- Guides a thin cable that winds and unwinds as a camera housing pans 135° each way.
- Datum: the pan axis on the fork's flat seat; heights measured away from the seat.
- Cable: 1.4 mm, in a flat spiral of two turns, outer radius about 11.4 mm, centre 4.1 mm high. It arrives along x from the -x side at y 13.5 and must be held there, so that only the spiral moves.
- Turning trunnion head: 12 mm across, top 2.6 mm high. Round it a bearing flange and shim, 18 mm across, 0.8 mm high.
- Fork: M2 threads at x -14.8, y ±9.6.
- Cover above: pocket 31 mm wide, 5 mm deep, with sharp edges the cable must not touch. Along its middle, over the spiral, runs a groove 15 mm wide, 7.5 mm deep from the seat.
- The camera head rolls all the way round; with the camera upright, the tray hangs open side down.
- Load: cable drag only. Dry, sealed space.
- 200 a year.

The load is next to nothing, but the shape has a recess below, a rim above and a narrow slot. At 200 a year a mould isn't worth its price, so the tray is printed in PA12. It insulates and is smooth enough for the cable to slide on.

The outline is a 30.6 mm circle with a square back end at x -18, which leaves 0.2 mm each side in the pocket. The height is 4.8 mm, so the cover never presses on it.

The floor lies at 3.3 mm, above the trunnion's head. A rim 1 mm wide and 1.5 mm high keeps the spiral off the pocket's side wall, but not off the groove. Between floor and cover the 1.4 mm cable has 1.7 mm, so when the tray hangs open side down the cable drops 0.3 mm on to the cover and rubs across the groove's sharp edges as the camera pans. Over the groove it has 4.2 mm, so it can also drop right in and catch on the groove's wall, and rounding the edges wouldn't stop that. So the cover's designer is asked to end its groove at x -14.5 and to leave the pocket's floor flat from there on, with nothing cut into it. The spiral's room in the tray reaches back only to x -14.3, so the cable then slides on flat metal and can't get to the groove's end. The tray is fitted only under a cover changed in this way. The cover on the head's other side keeps its groove for a sensor and its cable, so the two covers become different parts. At the entry, a slot 10 mm long and 1.2 mm wide pinches the 1.4 mm cable without a clamp. The pinch is only 0.2 mm, and a printed slot can be that much too wide, so each slot is tried with a 1.3 mm gauge pin; a tray that lets it in is scrapped.

Below, an 18.6 mm recess, 1.4 mm deep, clears bearing flange and shim. A 13 mm eye clears the turning head. The two M2 heads sink until 2 mm of plastic is left under them.

The model, in build123d:

```python
"""Lead tray. Its slot grips the cable, and its rim keeps the cable's spiral off the side wall of the cover's pocket. Origin: the pan axis, on the fork's seat."""

from build123d import *

X = Vector(1, 0, 0)
Z = Vector(0, 0, 1)
SIDES = (-1, 1)  # right, left
CLEAR = {1.6: 1.8, 2: 2.4, 2.5: 2.9, 3: 3.4, 4: 4.5, 6: 6.6}  # ISO 273 medium
GUARD_DEPTH = 5
PAN_FLANGE = (13.2, 0.6)
PAN_SHIM = (18, 0.2)
TRAY_R, TRAY_RIM, TRAY_BACK, TRAY_H, TRAY_FLOOR, TRAY_EYE = 15.3, 1, -18, GUARD_DEPTH - 0.2, 3.3, 13  # the tray of the lens lead's spiral
TRAY_SCREWS = [(-14.8, s * 9.6) for s in SIDES]
TRAY_GRIP = 2
TRAY_SLOT = (10, 1.2)
TRAY_SLOT_Y = 13.5


def half_section(*points):
    """The face that a turned shape is revolved from: corners (diameter, z); a third number chamfers that corner."""
    places, outline = [Vector(p[0] / 2, 0, p[1]) for p in points], []
    for k, (point, here) in enumerate(zip(points, places)):
        near = (places[k - 1], places[(k + 1) % len(places)])
        outline += [here + (other - here).normalized() * point[2] for other in near] if len(point) > 2 else [here]
    return Face(Wire.make_polygon(outline))


def holes(points, out, steps):
    """Holes at points on a face that looks toward out; steps are their (diameter, depth) from the mouth down."""
    tool = Solid.revolve(half_section((0, -steps[0][1]), *[(d, -deep) for d, deep in steps]), 360, Axis.Z)
    add([Plane(p, z_dir=out) * tool for p in points], mode=Mode.SUBTRACT)


def plain(d, depth, lead=0):
    return [(d + 2 * lead, 0), (d, lead)][not lead:] + [(d, depth), (0, depth)]


def stepped(first, second):
    """One hole with a narrower one in its floor."""
    return first[:-1] + [(second[-2][0], first[-1][1])] + second[-2:]


def level(z, x=0, up=1):
    return Plane((x, 0, z), x_dir=X, z_dir=up * Z)


def on(plane, points):
    return [plane.from_local_coords(p) for p in points]


with BuildPart() as p:
    with BuildSketch():
        Circle(TRAY_R)
        Rectangle(-TRAY_BACK, 2 * TRAY_R, align=(Align.MAX, Align.CENTER))
    extrude(amount=TRAY_H)
    with BuildSketch(level(TRAY_FLOOR)):
        Circle(TRAY_R - TRAY_RIM)
        Rectangle(-TRAY_BACK - TRAY_SLOT[0], TRAY_R - TRAY_RIM, align=(Align.MAX, Align.MIN))
        with Locations((TRAY_BACK, TRAY_SLOT_Y)):
            Rectangle(*TRAY_SLOT, align=(Align.MIN, Align.CENTER))
    extrude(amount=TRAY_H, mode=Mode.SUBTRACT)
    holes([(0, 0, 0)], -Z, stepped(plain(PAN_SHIM[0] + 0.6, PAN_FLANGE[1] + 0.8), plain(TRAY_EYE, TRAY_H)))
    holes(on(level(TRAY_H), TRAY_SCREWS), Z, stepped(plain(4.4, TRAY_H - TRAY_GRIP), plain(CLEAR[2], TRAY_H)))

result = p.part
```
